A drawing toy lifts its pen by tilting a floor that carries the two arm motors. Design that floor. Datum: body axis, table z 0, front −y, mm.

- Motors hang below with shafts up at (±25, 9.5), faces at z 43.5, ear holes at (±7.0, 2.8) and (±31.7, 27.5).
- Each arm's 9 mm journal turns round its shaft from z 45.3 up to z 48; above it an 11 mm wide bar, z 48 to 53, must stop 43.3° back from straight out. Motor stall: 34 N mm.
- Hinge: 3 x 8 mm steel pins on y 40, z 48.5; the frame's saddles and their screwed caps fill |x| below 13.3, from y 31.8 back.
- Lift cam: 7.5 radius, 7 throw, shaft along y at z 34.1, y −33.5 to −39. It must touch at z 43.3.
- Spring, 5.7 inside, pushes up at (0, −4.5), z 45.
- Cover: roof underside z 58, screw holes at (±14, −24) and (±14, 27). Its 1.6 mm skirt stands on the floor's edge, radius 46.5, cut straight at y −33.5 and 35. Over the hinge the skirt is cut away, |x| below 18.1, up to z 53.4. Its side windows let the arms out from y −13.3 back; the floor carries their front lower corners, 2 mm round. Its bushes hold each arm's 8 mm upper journal, z 54.6 to 63.5.
- Room: radius 47.6.
- A child pressing the pen down while holding the body: 9 N on the hinge.

Quantity: 100,000 a year.

This floor must hold two shafts, a hinge and a cam contact in line, so they all belong in one injection-moulded ABS piece. The plate is 2 mm thick at z 45.

The motor bosses do double duty. Each outer ear's boss is 6 mm across and runs up to z 52, where the arm's bar meets it at 43.3°. That gives a home position without a switch. Each journal gets a 9.2 mm bore in a 13 mm boss. Alone, with 0.2 mm of play over 2.6 mm of journal, it would let the arm lean some 4°. The cover's bush above completes the bearing, so bending stays off the motor's shaft.

The hinge lugs are 4.4 mm thick, just outside the frame's saddles, with bores 0.045 mm under the pin for a press fit. They run forward as beams, 7 mm high with the floor, because a flat 2 mm plate would flex between hinge and cam. A middle rib 5 mm high helps.

The follower is a half round of 1.7 mm radius under a front tongue. It is 18 mm long, as the contact wanders up to 7 mm to the side. A small spigot keeps the spring in place.

The part in CadQuery (millimetres):

```python
"""Cradle. The tilting floor that carries both shoulder motors. Only its rim shows."""

import math
import cadquery as cq

DRAFT = 0.6  # degrees, on ribs, bosses and bores
SLOPE = math.tan(math.radians(DRAFT))
RUN = 0.2  # play of a moulded journal, on the diameter
LEAD_IN = 0.3
WINDOW_CORNER = 2
BIG_PILOT = 2.4
BIG_BOSS = 6
PILOT = 1.8
BOSS = 4.8
ARM_Z = 50.5
ARM_T = 5
SHOULDER_X, SHOULDER_Y = 25, 9.5
HUB_D = 13
LOW_JOURNAL = 9
DRUM_R = 46.5
DRUM_WINDOW_Y = -13.3
ROOF_Z = 58
FLOOR_Z, PLATE_T = 45, 2
DRUM_FRONT, DRUM_BACK, SKIRT_T = -33.5, 35, 1.6
COVER_SCREWS = [(x, y) for x in (14, -14) for y in (-24, 27)]
MOTOR_FACE_Z, MOTOR_TURN, HOME_STOP_Z = 43.5, 45, 52  # the bosses for the motors' outer ears are the home stops
HINGE_Y = 40
HINGE_Z = 48.5
PIN_D = 3
LUG_X = 13.4
LUG_T = 4.4
PIN_TIGHT = 0.045
PIN_CAP_REACH = 5.6
CAM_THROW = 7
FOLLOWER_Y, FOLLOWER_R = -36.2, 1.7
SPRING_Y = -4.5
SHAFT_OFFSET = 8
EAR_PITCH = 35


def cones(places, z, way, r1, r2, high):
    """Cones from height z upward (1) or downward (-1)."""
    cone = cq.Solid.makeCone(r1, r2, high, cq.Vector(0, 0, z), cq.Vector(0, 0, way))
    return cq.Workplane("XY").pushPoints(places).eachpoint(lambda loc: cone.moved(loc))


def pillar(places, root, tip, d):
    """Round bosses or cored holes from height root to height tip, d across at the tip, with draft."""
    way = 1 if tip > root else -1
    high = abs(tip - root)
    return cones(places, root, way, d / 2 + SLOPE * high, d / 2, high)


def bore(places, z0, z1, d):
    """Straight pin holes between two heights."""
    return cq.Workplane("XY").workplane(offset=min(z0, z1)).pushPoints(places).circle(d / 2).extrude(abs(z1 - z0))


def lead_in(places, mouth, way, d):
    """Chamfers the mouths of holes that run from that height upward (1) or downward (-1)."""
    return cones(places, mouth, way, d / 2 + LEAD_IN, d / 2 - LEAD_IN, 2 * LEAD_IN)


def pilot(body, places, mouth, floor, d):
    """Cored holes for tapping screws, d across at the mouth and narrowing with the draft."""
    body = body.cut(pillar(places, mouth, floor, d - 2 * SLOPE * abs(floor - mouth)))
    return body.cut(lead_in(places, mouth, 1 if floor > mouth else -1, d))


def rib(places, root, tip, size):
    """Ribs or pockets from height root to height tip, of that size at the tip, with draft."""
    high, way = abs(tip - root), 1 if tip > root else -1
    grow = 2 * high * SLOPE
    return (
        cq.Workplane(cq.Plane((0, 0, root), (1, 0, 0), (0, 0, way)))
        .pushPoints([(x, way * y) for x, y in places])
        .rect(size[0] + grow, size[1] + grow)
        .extrude(high, taper=DRAFT)
    )


def both_sides(x, y):
    return [(x, y), (-x, y)]


MOTORS = [cq.Location((s * SHOULDER_X, SHOULDER_Y, MOTOR_FACE_Z), (0, 0, 1), 180 + s * MOTOR_TURN) for s in (1, -1)]
EARS = [cq.Location((s * EAR_PITCH / 2, -SHAFT_OFFSET, 0)) for s in (1, -1)]
EAR_SCREWS = [(motor * ear).toTuple()[0][:2] for motor in MOTORS for ear in EARS]
SHOULDERS = both_sides(SHOULDER_X, SHOULDER_Y)

FLOOR_TOP = FLOOR_Z + PLATE_T
ARM_LOW = ARM_Z - ARM_T / 2
LUG_TOP = 2 * HINGE_Z - FLOOR_Z
CORNER_BACK = DRUM_WINDOW_Y - 1.3  # the floor carries the round lower corner of each window from here

rim = (
    cq.Workplane("XY")
    .workplane(offset=FLOOR_Z)
    .circle(DRUM_R - 0.1)
    .circle(DRUM_R - SKIRT_T)
    .extrude(ROOF_Z - FLOOR_Z)
)
corners = (
    cq.Workplane("YZ")
    .center(CORNER_BACK, FLOOR_TOP)
    .rect(DRUM_WINDOW_Y - CORNER_BACK + WINDOW_CORNER - 0.6, WINDOW_CORNER, centered=False)
    .extrude(50, both=True)
    .cut(
        cq.Workplane("YZ")
        .center(DRUM_WINDOW_Y - 0.1 + WINDOW_CORNER, FLOOR_TOP + WINDOW_CORNER)
        .circle(WINDOW_CORNER)
        .extrude(60, both=True)
    )
    .intersect(rim)
)

front_x = math.sqrt(DRUM_R**2 - DRUM_FRONT**2)
back_x = math.sqrt(DRUM_R**2 - DRUM_BACK**2)
cradle = (
    cq.Workplane("XY")
    .workplane(offset=FLOOR_Z)
    .moveTo(front_x, DRUM_FRONT)
    .threePointArc((DRUM_R, 0), (back_x, DRUM_BACK))
    .lineTo(-back_x, DRUM_BACK)
    .threePointArc((-DRUM_R, 0), (-front_x, DRUM_FRONT))
    .close()
    .extrude(PLATE_T, taper=DRAFT)
    .union(corners)
)
cradle = cradle.cut(rib([(0, HINGE_Y)], FLOOR_TOP, FLOOR_Z, (2 * LUG_X - 0.1, 2 * PIN_CAP_REACH + BOSS + 1.8)))  # room for the pin caps
cradle = cradle.union(rib([(0, DRUM_FRONT - 1)], FLOOR_Z, FLOOR_TOP, (2 * CAM_THROW + 8, 8)))  # tongue with the cam's follower
cradle = cradle.union(
    cq.Workplane("YZ").center(FOLLOWER_Y, FLOOR_Z).circle(FOLLOWER_R).extrude(CAM_THROW + 2, both=True)
)

for places, top, d in ((EAR_SCREWS, HOME_STOP_Z, BIG_BOSS), (SHOULDERS, ARM_LOW - 0.1, HUB_D)):
    cradle = cradle.union(pillar(places, FLOOR_Z, top, d))
    cradle = cradle.union(pillar(places, FLOOR_Z, MOTOR_FACE_Z, d))
cradle = pilot(cradle, EAR_SCREWS, MOTOR_FACE_Z, HOME_STOP_Z, BIG_PILOT)
cradle = (
    cradle.cut(bore(SHOULDERS, MOTOR_FACE_Z, ARM_LOW, LOW_JOURNAL + RUN))
    .cut(lead_in(SHOULDERS, MOTOR_FACE_Z, 1, LOW_JOURNAL + RUN))
    .cut(lead_in(SHOULDERS, ARM_LOW - 0.1, -1, LOW_JOURNAL + RUN))
)
cradle = cradle.union(pillar(COVER_SCREWS, FLOOR_TOP, ROOF_Z, BOSS))
cradle = pilot(cradle, COVER_SCREWS, ROOF_Z, FLOOR_TOP, PILOT)

cradle = (
    cradle.union(rib([(0, DRUM_FRONT + SKIRT_T + 0.8)], FLOOR_TOP, FLOOR_TOP + 2, (40, 1.2)))  # these two locate the cover
    .union(rib(both_sides(LUG_X + 9.5, DRUM_BACK - SKIRT_T - 0.8), FLOOR_TOP, LUG_TOP, (13, 1.2)))
    .union(rib([(0, -12)], FLOOR_TOP, FLOOR_TOP + 5, (1.2, 39)))
    .union(pillar([(0, SPRING_Y)], FLOOR_Z, FLOOR_Z - 3, 3.6))
    .union(rib(both_sides(LUG_X + LUG_T / 2, 23), FLOOR_TOP, LUG_TOP, (2.4, 22)))  # each lug runs on as a beam
    .union(rib(both_sides(LUG_X + LUG_T / 2, HINGE_Y - 4), FLOOR_Z, LUG_TOP, (LUG_T - 0.2, 7.8)))  # lugs for the hinge pins
)
for s in (1, -1):
    lug = cq.Workplane("YZ", origin=(s * LUG_X, HINGE_Y, HINGE_Z))
    cradle = cradle.union(lug.circle((LUG_TOP - FLOOR_Z) / 2).extrude(s * LUG_T))
    pin = cq.Workplane("YZ", origin=(s * LUG_X, HINGE_Y, HINGE_Z))
    cradle = cradle.cut(pin.circle((PIN_D - PIN_TIGHT) / 2).extrude(s * LUG_T))

result = cradle
```
